A toy quadcopter has a soft bead-foam body over a plastic frame. This part gives the foam a point that a frame screw can pull on. 200,000 are needed a year.

Datum: the foam's underside, on the screw's axis.
- Above it, the foam has a round pocket, 8.1 mm across at the mouth, narrowing by 1.5 degrees a side, 6.3 mm deep.
- The frame's seat lies 2.8 mm below the datum: 5.8 mm across, 1.2 mm thick, with a 2 mm hole.
- A 1.7 x 5 mm thread-forming screw comes up through that hole.
- Tightening it must not crush the foam.
- Pull: 2 N, from lifting the aircraft by its foam with a jerk.
- Workers can't be asked to turn the part to a set angle.

The screw needs a thread and the foam needs area, so I make a small cup with a boss under it, injection moulded in ABS. The cup is 8 mm across and 6 mm high, with the pocket's 1.5 degree taper, and is glued in. It opens toward the pocket's roof and holds a store of glue. About 120 mm² of side wall carries the 2 N, under 0.02 MPa.

The boss is 4 mm across and reaches 2.8 mm down to the frame's seat, so the screw clamps plastic on plastic. Its 1.35 mm hole is 4.2 mm long with the cup's floor, and the screw enters by 3.8 mm.

The cup is round, so any angle will do. One flat, 0.8 mm deep, takes the gate: its stub stays inside the circle and can't scrape a pocket that has only 0.05 mm of room a side.

The part in FreeCAD (millimetres):

```python
"""Retainer. A cup for the glue, over a boss that stands on the frame; z = 0 is the foam's underside, which lies at RIM_Z in the aircraft."""

import math
import FreeCAD as App
import Part
from FreeCAD import Vector

WALL = 1.2
DRAFT = 1
INSIDE_R = 0.4
PILOT_D = 1.35
BOSS_D = 3.8
FOAM_DRAFT = 1.5
RIM_Z = 32
RETAINER_D = 8
RETAINER_H = 6
RETAINER_Z = 29.2
RETAINER_WALL, RETAINER_FLAT = 1.1, 0.8  # the flat keeps the gate's stub off the foam


def post(d, z0, z1, draft=DRAFT):
    """A round boss or core, d across at z0, that narrows toward z1."""
    end_r = d / 2 - abs(z1 - z0) * math.tan(math.radians(draft))
    (low, low_r), (high, high_r) = sorted([(z0, d / 2), (z1, end_r)])
    return Part.makeCone(low_r, high_r, high - low, Vector(0, 0, low))


def cup(wall, z0, z1, draft):
    x0 = RETAINER_D / 2 - RETAINER_FLAT - wall
    x1 = x0 - abs(z1 - z0) * math.tan(math.radians(draft))
    outline = Part.makePolygon([
        Vector(-RETAINER_D, -RETAINER_D, z0),
        Vector(x0, -RETAINER_D, z0),
        Vector(x1, -RETAINER_D, z1),
        Vector(-RETAINER_D, -RETAINER_D, z1),
        Vector(-RETAINER_D, -RETAINER_D, z0),
    ])
    flat = Part.Face(outline).extrude(Vector(0, 2 * RETAINER_D, 0))
    return post(RETAINER_D - 2 * wall, z0, z1, draft).common(flat)


retainer = cup(0, 0, RETAINER_H, FOAM_DRAFT)
retainer = retainer.cut(cup(RETAINER_WALL, RETAINER_H, WALL + 0.2, DRAFT))

inside_x = RETAINER_D / 2 - RETAINER_FLAT - RETAINER_WALL
corners = [
    e for e in retainer.Edges
    if WALL < e.CenterOfMass.z < RETAINER_H - 0.1 and e.CenterOfMass.x < inside_x
]
retainer = retainer.makeFillet(INSIDE_R, corners)  # along the flat, and round the floor

boss_z = RETAINER_Z - RIM_Z
retainer = retainer.fuse(post(BOSS_D + 0.2, 0, boss_z)).removeSplitter()
retainer = retainer.cut(Part.makeCylinder(PILOT_D / 2, RETAINER_H - boss_z + 1, Vector(0, 0, boss_z - 1)))

result = retainer
Part.show(result)
```
